Design the front half of a two-part hub that clamps a cart's handlebar to its steering column. A child may sit just behind it.

From the hub's centre, with up and down along the column:
- Column: 30 mm diameter, coming from below and ending 8 mm below centre, with an 8.2 mm hole across it 22 mm below centre.
- Bar: steel tube 22 × 2 mm, crossing at right angles 6 mm above centre, with an 8.2 mm hole in its middle.
- Rear half: six M8 × 50 screws come through it, their heads seated 24 mm behind the mid-plane. Two pass through the holes above. The others are 14 mm below centre, 22 mm to each side, and 23 mm above, 16 mm to each side.
- A rubber boot starts 46 mm below centre.
- Load: 400 N at the grips, 163 mm above the bar along the column.
- Outdoors, bare hands; 400 a year.

The hub must grip two round parts at once and have no edge that hurts a child. I turn it from 6061-T6 as a body 88 mm across and 84 mm wide with 26 mm radii at both ends, bore it whole for bar and column, and face it to its half. Aluminium does not rust where hands wear the coating.

The face stops 0.5 mm short of the mid-plane. If the rear half does the same, a 1 mm gap remains and the screws squeeze bar and column, not hub against hub. Left square, the face's outer edge is a sharp corner, and at that gap a child's hand or face can meet it, so I round it to 1 mm. The rear half's edge lies across the gap, on the child's side: I ask its designer for the same 1 mm.

The load turns the bar with 400 N × 163 mm = 65 N m. Should the grip slip, the screw through the bar takes 65 N m / 20 mm = 3,250 N at each wall, about 89 MPa in an M8.

The screws reach 26 mm past the mid-plane, so the threads are 28 mm deep in blind 33 mm holes and the front stays smooth. The screw through the column still finds 11 mm of thread beyond the bore.

The model, in build123d:

```python
"""Handlebar hub."""

import math
from build123d import *

X, Y, Z = Vector(1, 0, 0), Vector(0, 1, 0), Vector(0, 0, 1)
UP = (Align.CENTER, Align.CENTER, Align.MIN)
SIDES = (1, -1)  # along the bar: the rider's right, then left
BEARINGS = {6001: (12, 28, 8), 6004: (20, 42, 12), 6005: (25, 47, 12), 6006: (30, 55, 13), 6201: (12, 32, 10), 6202: (15, 35, 11)}
JOURNAL_D = BEARINGS[6006][0]
HUB_AT = 576
COLUMN_END = 568
HUB_D, HUB_W, BAR_D, BAR_RISE = 88, 84, 22, 6
HUB_GAP = 1
HUB_EDGE = 26
FACE_EDGE = 1  # round of the split face's outer edge
HUB_THREAD = 28
HUB_DRILL = 33


def between(a, b, t):
    return tuple(u + (v - u) * t for u, v in zip(a[:3], b[:3]))


def at(origin, z=Z, x=None):
    """A place, by its origin and the way of its axis."""
    return Plane(origin, x_dir=x, z_dir=z).location


def turned(*profile):
    """A profile of (radius, z), turned about z; a third number chamfers that corner."""
    points = []
    for before, p, after in zip(profile[-1:] + profile, profile, profile[1:] + profile[:1]):
        points += [between(p[:2], q[:2], p[2] / math.dist(p[:2], q[:2])) for q in (before, after)] if len(p) == 3 else [p]
    with BuildPart() as part:
        with BuildSketch(Plane.XZ):
            Polygon(*points, align=None)
        revolve(axis=Axis.Z)
    return part.part


HUB_SCREWS = [(-22, 0), (BAR_RISE, 0), *((x, s * z) for x, z in ((-14, 22), (23, 16)) for s in SIDES)]  # along the column, along the bar; the first two pin column and bar


def hub_half(side):
    """z lies along the bar, x up the column. The halves stand apart, so that the screws squeeze column and bar."""
    with BuildPart() as half:
        Cylinder(HUB_D / 2, HUB_W)
        fillet(half.edges().filter_by(GeomType.CIRCLE), HUB_EDGE)
        split(bisect_by=Plane(Y * side * HUB_GAP / 2, z_dir=Y * side))
        fillet(half.faces().sort_by(Axis((0, 0, 0), Y * side))[0].edges(), FACE_EDGE)  # before the bores, whose edges stay square
        with Locations((BAR_RISE, 0)):
            Hole(BAR_D / 2)
        with Locations(at((COLUMN_END - HUB_AT, 0, 0), -X)):
            Cylinder(JOURNAL_D / 2, HUB_D, align=UP, mode=Mode.SUBTRACT)
    return half.part


with BuildPart() as hub:
    add(hub_half(-1))
    with Locations(*(at((x, 0, z), -Y) for x, z in HUB_SCREWS)):
        add(turned((0, 0), (4, 0), (4, HUB_THREAD), (3.4, HUB_THREAD), (3.4, HUB_DRILL - 2), (0, HUB_DRILL)), mode=Mode.SUBTRACT)

result = hub.part
```
